Three of these supports, 13.3 mm apart, tie a sumo robot's front blade to its base plate, and 1,800 are needed a year. Measuring y rearward from a datum line and z up from the base's underside, in mm: the base is 3 thick with a slot 11.3 x 3.3 centred on y -5.5. The blade, also 3 thick, rises rearward at 43° from its lower rear edge at y -25, z -2.3; it is 35 long, with a slot 7.3 x 3.3 centred 23 up the slope. A 45 g battery lies on the base with its front face at y 19.45, and must not slide forward in a ram. A 40 N knock on one corner of the blade loads the outer support with about 80 N rearward, 19 mm above the base's top face.

The load lies in the support's own plane, so a flat profile of 3 mm acrylic, set on edge, carries it well. Laser cutting gives the slope and both tabs in one outline.

The foot tab is 11 mm long and fills the base's thickness. Taken alone, without the glued edge beside it, its stress is 80 x 19 / (3 x 11² / 6) = 25 MPa, against about 70 at break. The upper tab is 7 mm long and ends flush with the blade's front face. Behind the blade the profile follows the full slope to its top edge. At the bottom it ends in a blunt nose 1.5 mm high, since a knife edge would chip.

A heel 3 mm high runs back along the base and stops 0.2 mm short of the battery, which saves a separate stop. A 2 mm radius eases the corner where the heel meets the upright back.

The model, in CadQuery:

```python
"""Rib, drawn lying flat: the brief's y runs along X, its z along Y, and the sheet's thickness along Z."""

from math import cos, radians, sin
import cadquery as cq

SHEET = 3
WEDGE_L, WEDGE_ANGLE = 35, 43
TOE_Y, TOE_Z = -25, -2.3  # the edge that slides on the ring
WEDGE_ROW = 23
RIB_TAB_L = 7
RIB_BACK = 3
RIB_FOOT_Y, RIB_FOOT_L = -5.5, 11
RIB_HEEL_H, RIB_HEEL_R = 3, 2  # a low heel runs back to the battery, and stops it in a ram
BATTERY_D = 17.5
BATTERY_Y = 28.2
BATTERY_PLAY = 0.2


def on_slope(along, out=0):
    """(y, z) of a place up the wedge's rear face, or standing out of it toward the front."""
    a = radians(WEDGE_ANGLE)
    return TOE_Y + along * cos(a) - out * sin(a), TOE_Z + along * sin(a) + out * cos(a)


nose = (SHEET + SHEET / 2 - TOE_Z) / sin(radians(WEDGE_ANGLE))  # the blunt nose is half a sheet high
low, high = WEDGE_ROW - RIB_TAB_L / 2, WEDGE_ROW + RIB_TAB_L / 2
heel, instep = BATTERY_Y - BATTERY_D / 2 - BATTERY_PLAY, (RIB_BACK, SHEET + RIB_HEEL_H)
outline = [(on_slope(nose)[0], SHEET), (heel, SHEET), (heel, instep[1]), instep, (RIB_BACK, on_slope(WEDGE_L)[1]), on_slope(WEDGE_L),
           on_slope(high), on_slope(high, SHEET), on_slope(low, SHEET), on_slope(low), on_slope(nose)]
foot = cq.Workplane("XY").center(RIB_FOOT_Y, SHEET / 2).rect(RIB_FOOT_L, SHEET).extrude(SHEET)
rib = (
    cq.Workplane("XY")
    .polyline(outline)
    .close()
    .extrude(SHEET)
    .edges("|Z")
    .edges(cq.selectors.NearestToPointSelector((*instep, SHEET / 2)))
    .fillet(RIB_HEEL_R)
    .union(foot)
)

result = rib
```
